- Holds one half of a folding cutlery handle together. At the front it is also the pivot of two tools, a knife and a spoon.
- Datum: the inner plate's tool-side face. That plate is 0.8 mm thick, with a 1.9 mm hole that opens at 90° to 2.8 mm on the far side. Another plate slides past there, so nothing may stand out.
- From the datum outward: a 1.6 mm layer, a 0.5 mm divider, another 1.6 mm layer and a 1.5 mm aluminium cover, its outside at 5.2 mm. All have 2.6 mm holes.
- The cover has a flat 3.8 mm across for whatever bears on it, in a dimple 0.7 mm deep.
- The tools are 1.5 mm thick and must keep their 0.1 mm of side play after assembly.
- At the middle position a spring pushes sideways with up to 520 N, next to the inner plate. At the front the knife pushes as hard the other way.
- Wet use.
- Three per set: 300,000 a year.

A plain rivet would squeeze the stack as it is set and jam the tools. This one has a shoulder: the 2.5 mm shank stands on the inner plate and is 5.2 mm long up to the head, so the setting force goes through the rivet and the layers keep their height.

Beyond the shoulder a thin tenon is spread until it fills the 1.9 mm hole and the countersink, flush with the sliding face. The domed head is 3.6 mm across and 1.2 mm high. It fits the dimple and bears on the cover with a ring 0.5 mm wide around the hole.

It is cold headed from 304 wire, which is quick at 300,000 a year and ductile enough to spread without cracking.

The tenon is the weak section. If it took the whole 520 N, it would see 520 / 2.84 mm² = 180 MPa in shear. The cover takes part of that through the shank, but the front and middle rivets should be tested.

The model, in CadQuery:

```python
"""Long rivet. The datum is z = 0; outward, toward the cover and the head, is -z."""

import math

import cadquery as cq

LINER_T = 0.8
DIVIDER_T = 0.5
SCALE_T = 1.5  # the cover, which is the outer cheek of the spoon's pivot
SPRING_T = 1.6  # thicker than the tools by their side play
HEAD_D, HEAD_H = 3.6, 1.2
RIVET_D = 2.5
TENON_HOLE = 1.9
SINK_D = 2.8
GAP = 0.15  # between the inner plate and the one that slides past it; it cancels out of the grip
Z_KNIFE = GAP + LINER_T
Z_DIVIDER = Z_KNIFE + SPRING_T
Z_SPOON = Z_DIVIDER + DIVIDER_T
Z_SCALE = Z_SPOON + SPRING_T
LONG_GRIP = Z_SCALE + SCALE_T - Z_KNIFE


def spread_tenon():
    """As it is set in a liner that lies on the shoulder at z = 0."""
    sink_h = (SINK_D - TENON_HOLE) / 2
    return (
        cq.Workplane("XZ")
        .polyline([
            (0, 0),
            (TENON_HOLE / 2, 0),
            (TENON_HOLE / 2, LINER_T - sink_h),
            (SINK_D / 2, LINER_T),
            (0, LINER_T),
        ])
        .close()
        .revolve(360, (0, 0), (0, 1))
    )


def rivet_body(grip):
    head_r = ((HEAD_D / 2) ** 2 + HEAD_H**2) / (2 * HEAD_H)
    x_mid = HEAD_D / 4
    z_mid = -grip - HEAD_H + head_r - math.sqrt(head_r**2 - x_mid**2)
    return (
        cq.Workplane("XZ")
        .moveTo(0, -grip - HEAD_H)
        .lineTo(0, 0)
        .lineTo(RIVET_D / 2, 0)
        .lineTo(RIVET_D / 2, -grip)
        .lineTo(HEAD_D / 2, -grip)
        .threePointArc((x_mid, z_mid), (0, -grip - HEAD_H))
        .close()
        .revolve(360, (0, 0), (0, 1))
    )


result = rivet_body(LONG_GRIP).union(spread_tenon())
```
